This piece holds the right end of a road bicycle's rear axle and joins two frame tubes. Datum: axle centre on the bicycle's middle plane; x forward, y up, z right.

- The hub's locknut bears at z = 63. The axle is 10 mm thick, leaves forward and down by hand, and must be settable 8 mm further back. An 18 mm toothed nut clamps from outside.
- Both tubes aim from (0, 8, 70). The lower, 19.05 mm outside and 16.65 inside, starts 75 mm toward (398, -68, 15); the upper, 14 and 12.2 mm, starts 62 mm toward (248, 472, 23).
- The derailleur's M10 x 1 bolt is at (-8, -26), its shoulder at z = 69. The derailleur's lug, 9.6 to 13.5 mm from that bolt, pushes forward on a stop pointing 22 degrees behind straight down.

The chain pulls 3,600 N forward. Road salt; 2,000 a year.

The shape joins a plate to two tapering arms at compound angles, so it is investment-cast in 42CrMo4, then drilled, tapped and painted. The plate is 6 mm thick, from locknut to bolt shoulder.

The slot is 10.2 mm wide and falls 20 degrees toward the front. It runs back far enough for the axle to sit 10.4 mm behind the datum, and an M3 screw from behind sets it. The lower jaw ends about 2 mm ahead of the axle's centre, so the wheel drops out after a short move forward. The trade-off is that nothing in the slot resists the chain; the clamp's teeth must.

Each arm is hollow and ends in a 10 mm spigot, 16.35 and 11.9 mm in diameter, which leaves 0.3 mm for braze. The spigot walls are 1.6 mm, which can be cast.

The hanger is tapped through the plate. A tab beside it, reaching 13.5 mm from the bolt, forms the derailleur's stop.

The model, in FreeCAD:

```python
"""Right dropout."""

import FreeCAD as App
import Part
from FreeCAD import Vector
from math import cos, radians, sin, tan

BRACKET_X = 398
BRACKET_DROP = 68
LEAN = 15.5
SEAT_LENGTH = 560
CHAINSTAY = (19.05, 1.2)
SEATSTAY = (14, 0.9)
BRAZE_GAP = 0.3
SPIGOT = 10
REAR_SPACING = 126
DROPOUT = 6
SLOT_FALL, HANGER, HANGER_STOP, STOP_REACH = 20, (-8, -26), -112, 13.5  # the stop tab lies behind the derailleur
CHAIN_HORN = 75
SEAT_HORN = 62


def polar(r, angle, z=0):
    return Vector(r * cos(radians(angle)), r * sin(radians(angle)), z)


NODE = Vector(0, 8, 70)  # where the axes of the stays meet, from the rear axle
CHAIN_RUN = Vector(BRACKET_X, -BRACKET_DROP, 15) - NODE
SEAT_RUN = Vector(BRACKET_X, -BRACKET_DROP, 22.8) + polar(SEAT_LENGTH, 90 + LEAN) - NODE


def outline(points):
    """A closed profile from corners (x, y) or (x, y, radius)."""
    corners = [Vector(p[0], p[1], 0) for p in points]
    bends = []
    for i, p in enumerate(corners):
        if len(points[i]) == 2:
            bends.append((p,))
            continue
        r = points[i][2]
        a = (corners[i - 1] - p).normalize()
        b = (corners[(i + 1) % len(corners)] - p).normalize()
        half = a.getAngle(b) / 2
        start, end = p + a * (r / tan(half)), p + b * (r / tan(half))
        middle = p + (a + b).normalize() * (r / sin(half) - r)
        bends.append((start, middle, end))
    edges = []
    for i, bend in enumerate(bends):
        edges.append(Part.LineSegment(bends[i - 1][-1], bend[0]).toShape())
        if len(bend) == 3:
            edges.append(Part.Arc(*bend).toShape())
    return Part.Face(Part.Wire(edges))


def revolved(points, at, along):
    """The corners (r, z) turned about the axis that starts at a point and runs along a direction."""
    solid = outline(points).revolve(Vector(0, 0, 0), Vector(0, 1, 0), 360)
    solid.Placement = App.Placement(at, App.Rotation(Vector(0, 1, 0), along))
    return solid


def drill(body, at, along, d, depth, tap, pitch):
    """A hole from at, to a point; tap is the length of its thread."""
    r = (d - pitch) / 2
    return body.cut(revolved([(0, 0), (d / 2, 0), (d / 2, tap), (r, tap), (r, depth), (0, depth + 0.6 * r)], at, along))


def horn(body, run, size, start, tip, end):
    """The tapering, hollow end of a stay, with a spigot for the tube."""
    r = size[0] / 2 - size[1] - BRAZE_GAP / 2
    top, outside = end + SPIGOT, size[0] / 2 + 1
    taper = [(0, start - 2), (tip / 2, start, 2), (size[0] / 2, end), (size[0] / 2, top), (0, top)]
    hollow = [(0, start + 14), (tip / 2 - 1.5, start + 15), (r - 1.6, end), (r - 1.6, top)]
    hollow += [(r, top), (r, end), (outside, end), (outside, top + 3), (0, top + 3)]
    return body.fuse(revolved(taper, NODE, run)).cut(revolved(hollow, NODE, run))


face = REAR_SPACING / 2

plate = outline([
    (-22, 2, 6), (-16, 15, 10), (5, 26, 10), (10, 32), (15, 29), (17, 15, 8), (30, 6), (29, -1), (22, -5), (2, -5),
    (2, -12), (1, -20, 8), (1, -35, 8.5), (-17, -35, 8.5), (-17, -12, 12),
]).extrude(Vector(0, 0, DROPOUT))
stop = (
    outline([(6, 0), (STOP_REACH, 0), (STOP_REACH, 3, 1), (6, 7)])
    .extrude(Vector(0, 0, DROPOUT))
    .rotated(Vector(0, 0, 0), Vector(0, 0, 1), HANGER_STOP)
    .translated(Vector(*HANGER, 0))
)
slot = (
    outline([(-15.5, -5.1, 5.05), (40, -5.1, 5.05), (40, 5.1, 5.05), (-15.5, 5.1, 5.05)])
    .extrude(Vector(0, 0, DROPOUT))
    .rotated(Vector(0, 0, 0), Vector(0, 0, 1), -SLOT_FALL)
)
window = outline([(-2, 10.5, 1), (15, 5, 1), (7, 20, 1)]).extrude(Vector(0, 0, DROPOUT))

part = plate.fuse(stop).cut(slot).cut(window).removeSplitter().translated(Vector(0, 0, face))
part = horn(part, CHAIN_RUN, CHAINSTAY, 22, 9, CHAIN_HORN)
part = horn(part, SEAT_RUN, SEATSTAY, 20, 8, SEAT_HORN)
part = drill(part, polar(-23, -SLOT_FALL, face + DROPOUT / 2), polar(1, -SLOT_FALL), 3, 12, tap=10, pitch=0.5)  # axle screw
part = drill(part, Vector(*HANGER, face + DROPOUT), Vector(0, 0, -1), 10, 11, tap=9, pitch=1)  # gear hanger, M10 x 1

result = part.removeSplitter()
Part.show(result)
```
